Where an arm leaves a drone's canopy, the gap round it must be shut against pesticide spray and rain. The arm is a 40 mm round tube, pushed through from outside after the seal is in place; the canopy has a 47 mm hole, cut along the arm's axis through a wall 2.2 mm thick that leans 3° from square to the arm. The wall is flat for only 17 mm from the arm's axis towards the canopy's side and 25 mm upward; beyond that it curves away. The seal goes in by hand from outside and must stay put while the arm slides through; 4,800 are needed a year.

EPDM stands weather and water-based spray, and it stretches enough to snap in. The collar is compression moulded.

Its bore is 39 mm, so it grips the 40 mm tube with 0.5 mm a side. A 56 mm flange covers the hole's edge by 4.5 mm. The back of the flange leans 3° with the wall; cut square, it would lift on one side.

The neck fills the 47 mm hole and reaches 8 mm inward. Behind the wall a barb stands 0.8 mm proud all round, with a tapered nose that leads it in. The barb starts 3.4 mm from the flange's datum: 2.2 mm of wall plus 1.2 mm for the lean across the hole's radius. That suits the top of the hole; at its foot the barb stands 2.5 mm behind the wall, so the flange can lift that far there until the tube grips the collar. When the tube is in, the neck is backed from inside, so the barb is much harder to pull out.

The collar needs a wall that is flat under its whole flange. With a flat of only 17 mm towards the canopy's side, the flange stands 1.7 mm clear at the hole's edge and 5 mm at its rim. The wall's back lies 4.3 mm from the datum there, so the barb stays in the hole and does not catch. A collar shaped to the curve would have to be made in a left and a right hand. The canopy's designer is therefore asked to widen the canopy by 8 mm on each side, which carries the flat to 28 mm from the arm's axis, the flange's full radius. The designer of the plate that closes the canopy from below is asked for the same 8 mm on each side, or spray gets in past its edge. The collar below is drawn for the wider canopy; on the narrower one it does not shut the gap. At the top the rim stands less than 1 mm off the roof's rounded edge, and the hole's edge stays covered.

CAD program (CadQuery, mm):

```python
"""Root collar. A rubber ring that snaps into the canopy before the arm goes through it; the back of its flange leans with the canopy's wall."""

from math import radians, tan
import cadquery as cq

MAIN_D = 40
CANOPY_WALL = 2.2
CANOPY_DRAFT = 3
ARM_HOLE_D = 47  # closed all round: the canopy goes on before the arms
COLLAR_D, COLLAR_T, COLLAR_NECK, COLLAR_BARB, COLLAR_GRIP = 56, 4, 8, 0.8, 0.5
COLLAR_CATCH = CANOPY_WALL + ARM_HOLE_D / 2 * tan(radians(CANOPY_DRAFT))  # from the flange to the barb
COLLAR_BACK = cq.Plane.XY().rotated((0, -CANOPY_DRAFT, 0))

bore, neck = MAIN_D / 2 - COLLAR_GRIP, ARM_HOLE_D / 2
flange = (
    cq.Workplane("XZ")
    .polyline([(bore, -2), (COLLAR_D / 2, -2), (COLLAR_D / 2, COLLAR_T - 1.5), (neck + 0.5, COLLAR_T - 1), (neck - 0.3, COLLAR_T),
               (bore, COLLAR_T)])
    .close()
    .revolve(360, (0, 0, 0), (0, 1, 0))
    .edges(cq.selectors.RadiusNthSelector(-1)).edges(">Z").fillet(0.9)
    .cut(cq.Workplane(COLLAR_BACK).rect(2 * COLLAR_D, 2 * COLLAR_D).extrude(-10))
)
collar = flange.union(
    cq.Workplane("XZ")
    .polyline([(bore, 2), (bore, -COLLAR_NECK), (neck - 1, -COLLAR_NECK), (neck + COLLAR_BARB, -COLLAR_CATCH - 1),
               (neck, -COLLAR_CATCH), (neck, 2)])
    .close()
    .revolve(360, (0, 0, 0), (0, 1, 0))
)

result = collar
```
